The upper half of an outdoor motion sensor's housing has to shed rain, cover a live power board and close over the 24 mm ball on which the sensor is aimed. With the ball's centre as zero, it meets the lower half at that height on a plan 77 mm wide that runs from 4.5 to 48 mm in front of the ball, with a gasket 1.5 thick between; a 23 × 2 O-ring lies round the ball, upright and parallel to the wall, and two lugs 4 wide reach 14.5 mm radius and need a slot 16.4 wide. The ball's neck, 11 thick, climbs to the wall at 31°; on it the sensor pans 26° to either side, dips 67° and rises 6°. Four 2.2 × 9.5 tapping screws come from below, two at 36.3 mm to either side and 5.5 forward with heads seated at −2, two at 27 and 22 with heads at −7, the latter through the board, whose top is at −3.4; 100,000 are needed a year.

Live parts lie under this shell, so it is flame-retardant, UV-stabilised polycarbonate, injection moulded with a 2.4 mm wall and 1° of draft. The roof is bowed from back to front and rises to 21 mm, so water runs off. A lip stands 1.6 mm out and hangs 0.6 below the seam, to make drips fall clear of the gasket.

The rim's recess is 1.15 deep, which squeezes the 1.5 mm gasket by 23%.

Half of the ball's socket is moulded in. Its seat is 0.2 mm clear of the ball, and a groove of 13.5 mm radius leaves 1.5 mm for the 2 mm O-ring. Drawing the screws up therefore seals the joint and sets its friction in one go. The slot for the lugs is cut into the same seat.

Two pillars at the sides take the rear screws in 1.76 mm pilot holes. Two longer posts reach down to the power board and clamp it.

The model, in FreeCAD:

```python
"""Sensor cap."""

import FreeCAD as App
import Part
from FreeCAD import Vector
from math import asin, cos, degrees, radians, tan

BALL_R = 12
SOCKET_R = 16.3
SOCKET_MOUTH = 5.6
BALL_GROOVE_R, MOUTH_BOW_R = 13.5, 40
LUG_R = 14.5
SLOT_W = 16.4
SLOT_ANGLE = 80
CHEEK_T = 2.8
CHEEK_Y = -13
SENSOR_W, SENSOR_BACK, SENSOR_FRONT, BOW_R, CORNER_R = 77, -4.5, -48, 95, 13
CAP_H = 21
CAP_WALL = 2.4
LIP = 1.6
DRAFT = 1
ROOF_R, ROOF_Y, LIP_DROP = 85, -12, 0.6
SEAM_GAP = 1.15
PILLARS, PILLAR_R, PILLAR_H = [(-36.3, -5.5), (36.3, -5.5)], 4.4, 10
BOARD_T = 1.6
BOARD_Y = -22
POWER_Z = -5
POSTS = [(-27, BOARD_Y), (27, BOARD_Y)]

ORIGIN = Vector(0, 0, 0)
X, Y, Z = Vector(1, 0, 0), Vector(0, 1, 0), Vector(0, 0, 1)


def slope(angle):
    return tan(radians(angle))


def turned(*points):
    """The solid of revolution about Z of the outline (r, z)."""
    outline = [Vector(r, 0, z) for r, z in points]
    return Part.Face(Part.makePolygon(outline + outline[:1])).revolve(ORIGIN, Z, 360)


def pin(r, start, end, draft=0.0):
    """A round boss or hole along Z, of radius r at its start, that widens by the draft."""
    return turned((0, start), (r, start), (r + abs(end - start) * slope(draft), end), (0, end))


def block(length, width, height, centre):
    """A box about its centre."""
    return Part.makeBox(length, width, height, centre - Vector(length / 2, width / 2, height / 2))


def along_y(body):
    """The body with its axis turned from Z to Y."""
    return body.rotated(ORIGIN, X, -90)


def placed(body, points):
    """The body at each of the points."""
    return Part.makeCompound([body.translated(Vector(x, y, 0)) for x, y in points])


def top_edges(body):
    """The edges of the body's highest face."""
    return max(body.Faces, key=lambda face: face.CenterOfMass.z).Edges


def plan(inset, z=0):
    """The sensor's outline from above, moved in by inset: flat sides and a bowed front."""
    w, back = SENSOR_W / 2 - inset, SENSOR_BACK - inset
    bow_y = SENSOR_FRONT + BOW_R
    # the corners' centres and the angle at which they run into the bow
    x = SENSOR_W / 2 - CORNER_R
    lean = asin(x / (BOW_R - CORNER_R))
    y = bow_y - (BOW_R - CORNER_R) * cos(lean)
    lean = degrees(lean)
    r = CORNER_R - inset
    front = [
        Part.makeCircle(r, Vector(-x, y, z), Z, 180, 270 - lean),
        Part.makeCircle(BOW_R - inset, Vector(0, bow_y, z), Z, 270 - lean, 270 + lean),
        Part.makeCircle(r, Vector(x, y, z), Z, 270 + lean, 360),
    ]
    sides = Part.makePolygon([Vector(w, y, z), Vector(w, back, z), Vector(-w, back, z), Vector(-w, y, z)])
    return Part.Face(Part.Wire(front + sides.Edges))


def seam(inset, height):
    """The same outline with the two screw pillars, drawn to that height from the lip's lower edge."""
    pillar = Part.makeCylinder(PILLAR_R - inset, height, Vector(0, 0, -LIP_DROP))
    body = plan(inset, -LIP_DROP).extrude(Vector(0, 0, height))
    return body.fuse(placed(pillar, PILLARS)).removeSplitter()


def cheeks(z):
    """The walls of the slot for the ball's lugs, from the parting to the height z"""
    depth = SENSOR_BACK - CHEEK_Y
    growth = 2 * z * slope(0.55)
    t, d = CHEEK_T / 2, depth / 2
    top_t, top_d = (CHEEK_T + growth) / 2, (depth + growth) / 2
    wall = Part.makeWedge(-t, 0, -d, -top_d, -top_t, t, z, d, top_d, top_t)
    wall = wall.rotated(ORIGIN, X, 90).translated(Vector(0, CHEEK_Y + depth / 2, 0))
    x = (SLOT_W + CHEEK_T) / 2
    return placed(wall, [(-x, 0), (x, 0)])


def socket(side):
    """The upper (1) or lower (-1) half of the ball's socket. Its mouth is bowed back at the sides, where the neck needs room to pan."""
    bow = pin(MOUTH_BOW_R, 0, side * (SOCKET_R + 1), -2).translated(Vector(0, SOCKET_MOUTH - MOUTH_BOW_R, 0))
    front = block(4 * SOCKET_R, 2 * SOCKET_R, 4 * SOCKET_R, Vector(0, SENSOR_BACK - 1.3 - SOCKET_R, 0))
    return along_y(Part.makeSphere(SOCKET_R)).common(bow).cut(front)


def ball_seat(side):
    """The ball's room in that half of the socket, with the groove for its O-ring and the slot for its lugs."""
    reach = LUG_R + 0.3
    lugs = turned((0, 0), (SOCKET_R, -SOCKET_R / slope(SLOT_ANGLE)), (SOCKET_R, -SOCKET_R), (0, -SOCKET_R))
    w, y, z = SLOT_W / 2, -1.5 * reach, side * SOCKET_R
    top_w = w - SOCKET_R * slope(0.55)
    slot = Part.Face(
        Part.makePolygon(
            [Vector(-w, y, 0), Vector(w, y, 0), Vector(top_w, y, z), Vector(-top_w, y, z), Vector(-w, y, 0)]
        )
    ).extrude(Vector(0, 3 * reach, 0))
    groove = turned((0, -3), (BALL_GROOVE_R, -1.2), (BALL_GROOVE_R, 1.2), (0, 3))
    return (
        along_y(lugs)
        .common(Part.makeSphere(reach).rotated(ORIGIN, Y, 90))
        .common(slot)
        .fuse(along_y(Part.makeSphere(BALL_R + 0.2)))
        .fuse(along_y(groove))
    )


def crown(inset):
    """The cap's body, moved in by inset: the drafted plan under a roof that is bowed from back to front."""
    roof = (
        Part.makeCylinder(ROOF_R - inset, 2 * SENSOR_W)
        .rotated(ORIGIN, Y, 90)
        .translated(Vector(-SENSOR_W, ROOF_Y, CAP_H - ROOF_R))
    )
    height = CAP_H + 1
    base, top = plan(inset), plan(inset + height * slope(DRAFT), height)
    faces = [base, top]
    for low, high in zip(base.Edges, top.Edges):
        a, b = low.valueAt(low.FirstParameter), low.valueAt(low.LastParameter)
        c, d = high.valueAt(high.LastParameter), high.valueAt(high.FirstParameter)
        if isinstance(low.Curve, Part.Circle):
            angle = degrees(low.LastParameter - low.FirstParameter)
            faces.append(Part.LineSegment(a, d).toShape().revolve(low.Curve.Center, Z, angle))
        else:
            faces.append(Part.Face(Part.makePolygon([a, b, c, d, a])))
    return Part.makeSolid(Part.makeShell(faces)).common(roof)


def gasket(more=0.0):
    """A loop on the lower half's rim, with an eye on each pillar; its ends press on the ball's O-ring."""
    up = Vector(0, 0, SEAM_GAP)
    inner = plan(CAP_WALL - 0.2 + more).extrude(up)
    eyes = placed(Part.makeCylinder(PILLAR_R - 0.2 + more, SEAM_GAP), PILLARS)
    holes = placed(Part.makeCylinder(2.2 - more, SEAM_GAP), PILLARS)
    end = block(1.8 + 2 * more, 4.8 + 2 * more, SEAM_GAP, Vector(0, -3, SEAM_GAP / 2))
    x = BALL_GROOVE_R - 0.3
    ends = placed(end, [(-x, 0), (x, 0)])
    gap = block(2 * (BALL_GROOVE_R - 1.2 - more), 2 * SOCKET_R, SEAM_GAP, Vector(0, 0, SEAM_GAP / 2))
    return plan(0.2 - more).extrude(up).cut(inner).fuse(eyes).cut(holes).fuse(ends).cut(gap)


cap = crown(0)
cap = cap.makeFillet(1.5, top_edges(cap))
pillar = Part.makeCone(PILLAR_R, PILLAR_R - 0.2, PILLAR_H)
pillar = pillar.makeFillet(0.8, top_edges(pillar))
cap = cap.fuse(placed(pillar, PILLARS))

# drip lip over the seam
lip = seam(-LIP, 3.1)
lip = lip.makeChamfer(1.2, top_edges(lip))
cap = cap.fuse(lip).cut(seam(-0.2, LIP_DROP + SEAM_GAP))

room = crown(CAP_WALL).cut(placed(pin(2.6, 0, CAP_H, DRAFT), PILLARS)).cut(cheeks(CAP_H))
cap = cap.cut(room)
cap = cap.cut(block(2 * SOCKET_R + 0.4, 2 * SOCKET_R, 2, Vector(0, 0, -1)))

cap = cap.fuse(socket(1)).cut(ball_seat(1))
cap = cap.cut(gasket(0.2))
# no feather edge between the gasket's groove and the ball
cap = cap.cut(block(2 * BALL_GROOVE_R, 4.4, 2 * SEAM_GAP, Vector(0, -2.8, 0)))

cap = cap.fuse(placed(pin(2, 0, SEAM_GAP), PILLARS))
cap = cap.cut(placed(pin(0.88, 0, PILLAR_H - 1.7, -0.5), PILLARS))
cap = cap.fuse(placed(pin(2.25, POWER_Z + BOARD_T, CAP_H - 1.5, 0.55), POSTS))
cap = cap.cut(placed(pin(0.88, POWER_Z + BOARD_T, POWER_Z + 9, -0.5), POSTS))

result = cap.removeSplitter()
Part.show(result)
```
